Sixteen thousand of these are needed a year, four in each damper, all the same. In two places the washer backs a stack of flat spring discs, 21.5 mm across and 0.2 mm thick, that oil bends off a valve seat; in the other two it backs a 13 mm shim on a return disc. It clamps the stack at the centre, on a 13 mm hub, and must limit how far the discs bend, so that their stress stays below 1,200 MPa.

It sits on a 10 mm spigot. Its back rests on a nut, a bolt's head or, in one of the four places, on the rod's shoulder, where the spigot has a root fillet of 0.8 mm radius. The clamping force is 10 kN. Thickness may be 4 mm at most, as the spigot has no more to spare. It runs in oil.

A disc that wraps onto a curve can't bend more sharply than the curve. With 20 mm radius a 0.2 mm disc reaches 206,000 x 0.2 / (2 x 20 x 0.91) = 1,130 MPa; with 18 mm it would pass 1,250. So the face is flat to 13 mm diameter, to clamp the discs, and then falls away at 20 mm radius, 0.46 mm by the rim at 21.5 mm.

The back has a recess 12 mm wide and 0.6 mm deep with 45° sides. The rod's fillet spreads to 11.6 mm at the shoulder, so the washer seats flat there. The other three places don't need the recess, but one part serves all.

Dome and recess both face the pressing direction, so the washer is sintered steel, formed by the punches without turning. It is 3 mm thick with a 10.1 mm bore. The hub sees 10,000 / 53 = 190 MPa.

The model, in CadQuery:

```python
"""Backing washer. Its hub clamps the discs and its dome stops their lift; the recess in its back clears the rod's fillet."""

import math

import cadquery as cq

HUB_D = 13
DISC_HOLE = 10.1
DISC_D = 21.5
WASHER_T, WASHER_DOME = 3, 20  # the discs wrap onto the dome, which keeps them under 1,200 MPa at 4 m/s
RECESS_D, RECESS_DEPTH = 12, 0.6

# height of the dome at the washer's rim
rim_z = WASHER_DOME - math.sqrt(WASHER_DOME**2 - ((DISC_D - HUB_D) / 2) ** 2)

result = (
    cq.Workplane("XZ")
    .moveTo(DISC_HOLE / 2, 0)
    .lineTo(HUB_D / 2, 0)
    .tangentArcPoint((DISC_D / 2, rim_z), relative=False)
    .lineTo(DISC_D / 2, WASHER_T)
    .lineTo(RECESS_D / 2, WASHER_T)
    .lineTo(RECESS_D / 2 - RECESS_DEPTH, WASHER_T - RECESS_DEPTH)  # 45 degree wall
    .lineTo(DISC_HOLE / 2, WASHER_T - RECESS_DEPTH)
    .close()
    .revolve(360, (0, 0, 0), (0, 1, 0))
)
```
